Light from a neon lamp inside a fuse carrier has to reach the user through this part, which also closes the opening against fingers. Measured forward and up from the carrier's pivot, the lamp is 4 mm across and 10 mm long, standing upright with its middle at (6.2, 1.2). The carrier's front is a flat face 12.9 mm from the pivot, facing 30 degrees downwards. It has an oval recess 11 x 4.2 mm, centred 1.2 up, with its floor at 13.2 forward. From there an oval passage 8.6 x 3 mm leads back to the lamp's pocket, which begins at 8.3 forward and is 10.4 mm wide. The flat face lands on the housing whenever the carrier opens, so nothing may stand proud. Yearly need: 300,000, in V-0 material.

Clear V-0 polycarbonate passes the light and is tough enough for snap legs, so no glue is needed. The lens is an oval of 10.8 x 4 mm, 0.1 mm clear of its recess all round. Its outer face slopes with the carrier's front but lies 0.3 mm below it, so the lens is not struck or scratched when the carrier lands.

Two legs, 1.1 mm thick and 1.2 mm wide, run back through the ends of the light passage, which leaves its middle open to the lamp. Their barbs hook behind the passage's inner edge. Each leg bends about 0.45 mm over 5 mm, as the barb's corners meet the passage's rounded ends, a strain of 1.5 x 1.1 x 0.45/5² = 3.0%. The mould parts at the sloping face, and two slides form the legs.

The part in CadQuery (millimetres):

```python
"""Window. An oval lens with two barbed legs, which snap behind the wall of the lamp's bay"""

import cadquery as cq

CORE_DRAFT = 0.6
WALL = 1.2
SWING = 67
LEAN = 7  # degrees that the fuse leans back when the carrier is shut
OPEN = SWING - LEAN
DRUM = 12.9
WINDOW, WINDOW_UP, WINDOW_SEAT = (10.8, 4), 1.2, 13.2
WINDOW_LEG = 4.1
WINDOW_WALL = 1.1
WINDOW_CATCH = 8.2
WINDOW_BARB = 0.55
WINDOW_FACE = cq.Workplane("XZ").transformed(rotate=(90 - OPEN, 0, 0)).workplane(offset=DRUM - 0.3)

# The lens widens towards its face, which is cut off at a slant
lens = (
    cq.Workplane("XZ", origin=(0, -WINDOW_SEAT, WINDOW_UP))
    .slot2D(*WINDOW)
    .extrude(5, taper=-CORE_DRAFT)
    .cut(WINDOW_FACE.rect(40, 40).extrude(10))
)

leg, barb, root, catch = WINDOW_LEG, WINDOW_LEG + WINDOW_BARB, -WINDOW_SEAT, -WINDOW_CATCH
legs = (
    cq.Workplane("XY", origin=(0, 0, WINDOW_UP))
    .polyline([(leg - WINDOW_WALL, root), (leg, root), (leg, catch), (barb, catch), (barb, catch + 0.4),
               (leg - 0.1, catch + 1.6), (leg - WINDOW_WALL, catch + 1.6)])
    .close()
    .extrude(WALL / 2, both=True)
    .mirror("YZ", union=True)
)

result = lens.union(legs)
```
